A wearer in work gloves pulls a small bolt outward by 4 mm to free the leg of an exoskeleton, and pushes it back to engage it; this part is what the fingers hold. The bolt ends in an M4 stud 7 mm long, its first 1.5 mm unthreaded, and its shoulder stands 2 mm clear of the surrounding boss when engaged. A spring catch resists with about 10 N, the part must not work loose through two years of shifts in dust and sweat, and 400 are needed a year.

The force is only about 10 N, so grip rather than strength sets the shape. I turn the knob from 7075 bar and anodise it.

It is 14 mm long. The lower half is an 8 mm waist, and a cone then widens it to a 12 mm head. Gloved fingers can hook under the cone to pull, while the flat end gives the thumb a face to push on. A 1 mm chamfer takes the sharp edge off.

The M4 thread runs right through, which is simpler to tap than a blind hole. About 5.5 mm of the stud's thread engages, more than the stud's own diameter, and thread locker keeps it there. The knob's lower face seats on the bolt's shoulder, so it stays 2 mm clear of the boss and cannot stop the bolt from going fully home.

CAD program (CadQuery, mm):

```python
"""Mode knob. ."""

import cadquery as cq

KNOB_D, KNOB_WAIST, KNOB_L = 12, 8, 14

result = (
    cq.Workplane("XZ")
    .polyline(
        [
            (0, 0),
            (KNOB_WAIST / 2, 0),
            (KNOB_WAIST / 2, KNOB_L / 2),
            (KNOB_D / 2, 0.75 * KNOB_L),
            (KNOB_D / 2, KNOB_L),
            (0, KNOB_L),
        ]
    )
    .close()
    .revolve(360, (0, 0, 0), (0, 1, 0))
    .faces(">Z")
    .edges()
    .chamfer(1)
    .faces(">Z")
    .workplane()
    .hole(4)  # M4
)
```
